A water pump's motor has a terminal box closed by a screwed lid. This part keeps dust and splashing water out of the joint (IP54).

- Box rim: 87 mm square outside, corner radius 3 mm, at least 2.2 mm wide. Positions below are from its centre.
- Four posts, 7.4 mm across, stand inside the wall at ±34 mm both ways, level with the rim. M4 screws pass through the lid into them, and water can follow the screws.
- The lid's flat underside has the same outline. Its rim is 2.7 mm wide, with solid corners over the posts.
- With the screws tight, lid and box stand 1.2 mm apart.
- Beside one wall, the top of a terminal strip reaches 39.8 mm from the centre and 1 mm above the rim. It must not hold the joint open.
- Sheltered outdoor sites, up to 40 °C.
- 5,000 a year.

The screws stand inside the box's wall, so water that runs down one would reach the terminals even if the rim were tight. One flat frame therefore seals both places. Its outside follows the 87 mm rim, and a pad in each corner surrounds a 4.5 mm screw hole with at least 3.25 mm of rubber, which covers the whole post.

It is die-cut from EPDM sheet, which stands weather and ozone. A flat shape needs only a simple cutting die, which suits 5,000 a year. The sheet is 1.5 mm thick, so closing the joint to 1.2 mm squeezes it by 0.3/1.5 = 20%.

The band is 4 mm wide. That is 1.3 mm more than the lid's rim, so a small shift in fitting does not uncover the joint. This spare edge overlaps the terminal strip by 0.3 mm. Nothing presses on it from above, so it can bend up there without holding the lid off.

The part in FreeCAD (millimetres):

```python
"""Lid gasket."""

import FreeCAD as App
import Part
from FreeCAD import Vector

LID_SHEET = 1.5
BOX_W = 87
LID_SCREWS = 68  # between the screws' centres, both ways
LID_HOLES = [(x * LID_SCREWS / 2, y * LID_SCREWS / 2) for x, y in ((-1, -1), (1, -1), (1, 1), (-1, 1))]


def rounded_plate(width, radius, x=0, y=0):
    """Square plate centred on x, y, with its upright edges rounded."""
    plate = Part.makeBox(width, width, LID_SHEET, Vector(x - width / 2, y - width / 2, 0))
    upright = [e for e in plate.Edges if e.BoundBox.ZLength > LID_SHEET / 2]
    return plate.makeFillet(radius, upright)


mouth_w = BOX_W - 8
mouth = Part.makeBox(mouth_w, mouth_w, LID_SHEET, Vector(-mouth_w / 2, -mouth_w / 2, 0))
post_pos = (LID_SCREWS + 9) / 2
posts = [rounded_plate(20, 5.5, x, y) for x in (-post_pos, post_pos) for y in (-post_pos, post_pos)]
mouth = mouth.cut(posts)

gasket = rounded_plate(BOX_W, 3).cut(mouth)
holes = [Part.makeCylinder(2.25, LID_SHEET, Vector(x, y, 0)) for x, y in LID_HOLES]
gasket = gasket.cut(holes)

result = gasket
Part.show(result)
```
